At each corner of a tote robot's chassis, a bracket has to hold the side skirt, the end of a rubber bumper and, at the front, a deck, right beside a swivelling castor. Taking the castor's swivel axis and the top of the steel floor plate as datum, the skirt's inner face is 113 mm out, with an M5 screw 67 mm up and the bumper's M4 screw 26 mm up; the deck's underside is 90 mm up, with an M5 screw 62 mm out; along the robot, the screws lie 22 mm from that axis, or 75 at the rear. The castor turns in a floor opening of 73 mm radius under a bridge that reaches 45 mm out and 68 mm up, the floor ends 103 mm out, a trolley may push the skirt's screw with 500 N, and 1,200 brackets are needed a year.

Only a 30 mm strip of floor is left between the castor's opening and the floor's edge, so the bracket stands on a narrow leg there and leans inward above the castor's bridge. The leg starts 75 mm from the swivel axis, 2 mm clear of the opening. The upper arm passes the bridge's edge with 1 mm to spare and carries the deck's lip.

It is one laser-cut blank of 5 mm S235 with three bends: a lip for skirt and bumper, a lip for the deck, and a foot, 23 mm wide and 34 long, that is welded to the floor. A push of 500 N at 67 mm height puts 33.5 N m on the foot; 33,500 / 441 = 76 MPa. The screw also lies 19.5 mm from the leg's middle plane, which twists the leg with about 60 MPa of shear. Together that stays under 130 MPa, against the steel's 235. This holds only if the weld also fills the groove between the foot's bend and the floor, across all 23 mm and flush with the leg. With the flat foot alone welded, the 33.5 N m would twist the bend with about 200 MPa of shear, and the steel yields at 136.

The M5 and M4 threads are cut in the lips after welding, when the corner's true position is known.

CAD program (CadQuery, mm):

```python
"""Corner outrigger, with the robot's outside toward +x.

x = 0 is the robot's middle, and the castor's swivel axis lies at x = 350; y = 0 runs through the screws;
z = 0 is the ground, and the floor plate's top lies at z = 38.
"""

import cadquery as cq

UP = (0, 0, 1)
DOWN = (0, 0, -1)
NEAR = (1, 0, 0)
REAR = (0, 1, 0)


def about(middle, step):
    return middle - step / 2, middle + step / 2


HALF_WIDTH = 465
COVER_T = 2
DECK_Z = 128
BUMPER_Z = 64
FLOOR_Z = 32
FLOOR_T = 6
FLOOR_TOP = FLOOR_Z + FLOOR_T
WEB_X, WEB_T = 367, 8
WEB_OUT = WEB_X + WEB_T
BRACKET_T, BRACKET_LIP, BRACKET_HOLE, BRACKET_LIP_Z = 5, 34, 22, 50
SKIRT_SCREW_Z = 105
DECK_SCREW_X = 412
CORNER_FOOT, DECK_LIP = (425, 80), 44  # a corner outrigger's leg, clear of the castor


def flange(start, end, out, up, thickness, length):
    """Folds a leg toward up on the sheet's edge. start and end lie on the outer corner; out points off the sheet."""
    root = -2 * thickness - 1
    normal = cq.Vector(out).cross(cq.Vector(up))
    width = (cq.Vector(end) - cq.Vector(start)).dot(normal)
    return (
        cq.Workplane(cq.Plane(origin=start, xDir=out, normal=normal))
        .moveTo(root, 0)
        .lineTo(-2 * thickness, 0)
        .tangentArcPoint((0, 2 * thickness), relative=False)
        .lineTo(0, length)
        .lineTo(-thickness, length)
        .lineTo(-thickness, 2 * thickness)
        .tangentArcPoint((-2 * thickness, thickness), relative=False)
        .lineTo(root, thickness)
        .close()
        .extrude(width)
    )


def make_outrigger(corner=False):
    """With corner=True it stands beside a castor on a folded foot, otherwise against an upright plate of the chassis; its two lips take the screws of skirt, bumper and deck."""
    face, reach, lip = HALF_WIDTH - COVER_T, 2 * BRACKET_T, about(DECK_SCREW_X, DECK_LIP)
    top, bottom = DECK_Z - reach, FLOOR_TOP + reach * corner
    if corner:
        root = [(lip[0], top), (lip[0], top - 6), CORNER_FOOT, (CORNER_FOOT[0], bottom)]
    else:
        root = [(WEB_OUT, top), (WEB_OUT, bottom)]

    bracket = (
        cq.Workplane("XZ", origin=(0, -BRACKET_HOLE, 0))
        .polyline(root + [(face - reach, bottom), (face - reach, top)])
        .close()
        .extrude(-BRACKET_T)
        .union(flange((face, -BRACKET_HOLE, BRACKET_LIP_Z), (face, -BRACKET_HOLE, top), NEAR, REAR, BRACKET_T, BRACKET_LIP))
        .union(flange((lip[0], -BRACKET_HOLE, DECK_Z), (lip[1], -BRACKET_HOLE, DECK_Z), UP, REAR, BRACKET_T, BRACKET_LIP))
    )

    # threads right through, drawn at their major diameter
    skirt_side = cq.Workplane("YZ", origin=(face, 0, 0))
    deck_side = cq.Workplane("XY", origin=(0, 0, DECK_Z))
    bracket = bracket.cut(skirt_side.center(0, SKIRT_SCREW_Z).circle(5 / 2).extrude(-BRACKET_T))
    bracket = bracket.cut(deck_side.center(DECK_SCREW_X, 0).circle(5 / 2).extrude(-BRACKET_T))

    if corner:
        bracket = bracket.union(
            flange(
                (CORNER_FOOT[0], -BRACKET_HOLE, FLOOR_TOP),
                (face - reach - BRACKET_T, -BRACKET_HOLE, FLOOR_TOP),
                DOWN, REAR, BRACKET_T, BRACKET_LIP,
            )
        )
        bracket = bracket.cut(skirt_side.center(0, BUMPER_Z).circle(4 / 2).extrude(-BRACKET_T))
    return bracket


result = make_outrigger(corner=True)
```
